- Spreads the force of two screws over the back of a plastic cord-clamp jaw, and must stay with the screws when the clamp is opened wide.
- Datum: the jaw's two screw seats, which lie in one plane. Screw centres are 25.5 mm either side of the middle.
- Between the seats the jaw's back rises 13 mm, with flanks at 60 degrees that start 18 mm from the middle.
- The channel it lies in is 64.5 mm long and 12.25 mm wide.
- Screws: M5 with heads 9.5 mm across, pulling up to 1,100 N each.
- Outdoors, wet, handled at every rewiring.
- Quantity: 20,000 a year.

Directly under a screw head the jaw would see 1,100 N / 47 mm² = 23 MPa, for years and in the wet, and plastic creeps. A steel foot with about 114 mm² of flat bearing brings that down to 10 MPa.

I use S355 strip, 1.9 mm thick, 64 × 12 mm, stamped and bent to follow the jaw: flat feet, 60 degree flanks and a raised crown that presses on the middle of the jaw too. The inside bend radius is 2.5 mm, above the strip's thickness, so it bends without cracking, and it still leaves the screw heads flat on the feet.

The 5.5 mm holes pass the M5 screws but not their heads, so the plate is captive. Corners are rounded to 1 mm for the hands, and zinc plating keeps rust off.

The model, in FreeCAD:

```python
"""Clamp plate. Spreads the screws' force on the jaw, and is captive under their heads."""

from math import cos, radians, tan

import FreeCAD as App
import Part
from FreeCAD import Vector

STEEL_T = 1.9
STRAP_L = 64
STRAP_W = 12
STRAP_FOOT = 18
STRAP_RISE = 13
STRAP_ANGLE = 60
STRAP_BEND, STRAP_CORNER = 2.5, 1
STRAP_CROWN = STRAP_FOOT - STRAP_RISE / tan(radians(STRAP_ANGLE))
CLAMP_X = 25.5
CLAMP_HOLE_D = 5.5
CLAMP_HOLES = [Vector(side * CLAMP_X, 0, 0) for side in (1, -1)]


def strap_side(lift, half):
    """Side view of all that lies under a clamp plate's lower face (lift 0) or upper face (lift STEEL_T)."""
    half_angle = radians(STRAP_ANGLE / 2)
    shift = lift * tan(half_angle)
    right = [
        Vector(half, 0, -STRAP_RISE),
        Vector(half, 0, lift),
        Vector(STRAP_FOOT + shift, 0, lift),
        Vector(STRAP_CROWN + shift, 0, STRAP_RISE + lift),
    ]
    points = right + [Vector(-p.x, 0, p.z) for p in reversed(right)]
    foot_r = STRAP_BEND + STEEL_T - lift
    crown_r = STRAP_BEND + lift
    bends = {2: foot_r, 3: crown_r, 4: crown_r, 5: foot_r}

    edges = []
    start = points[0]
    for i in range(1, len(points)):
        corner = points[i]
        if i in bends:
            r = bends[i]
            back = (points[i - 1] - corner).normalize()
            ahead = (points[i + 1] - corner).normalize()
            inward = (back + ahead).normalize()
            arc_start = corner + back * (r * tan(half_angle))
            arc_mid = corner + inward * (r / cos(half_angle) - r)
            arc_end = corner + ahead * (r * tan(half_angle))
            edges.append(Part.LineSegment(start, arc_start).toShape())
            edges.append(Part.Arc(arc_start, arc_mid, arc_end).toShape())
            start = arc_end
        else:
            edges.append(Part.LineSegment(start, corner).toShape())
            start = corner
    edges.append(Part.LineSegment(start, points[0]).toShape())
    return Part.Face(Part.Wire(edges))


upper = strap_side(STEEL_T, STRAP_L / 2).translated(Vector(0, -STRAP_W / 2, 0)).extrude(Vector(0, STRAP_W, 0))
lower = strap_side(0, STRAP_L).translated(Vector(0, -STRAP_W, 0)).extrude(Vector(0, 2 * STRAP_W, 0))
part = upper.cut(lower)

# Upright edges at the four corners
corners = [
    e
    for e in part.Edges
    if abs(e.CenterOfMass.x) > STRAP_L / 2 - 0.01 and abs(e.CenterOfMass.y) > STRAP_W / 2 - 0.01
]
part = part.makeFillet(STRAP_CORNER, corners)

for hole in CLAMP_HOLES:
    part = part.cut(Part.makeCylinder(CLAMP_HOLE_D / 2, STEEL_T + 2, hole - Vector(0, 0, 1)))

result = part
Part.show(result)
```
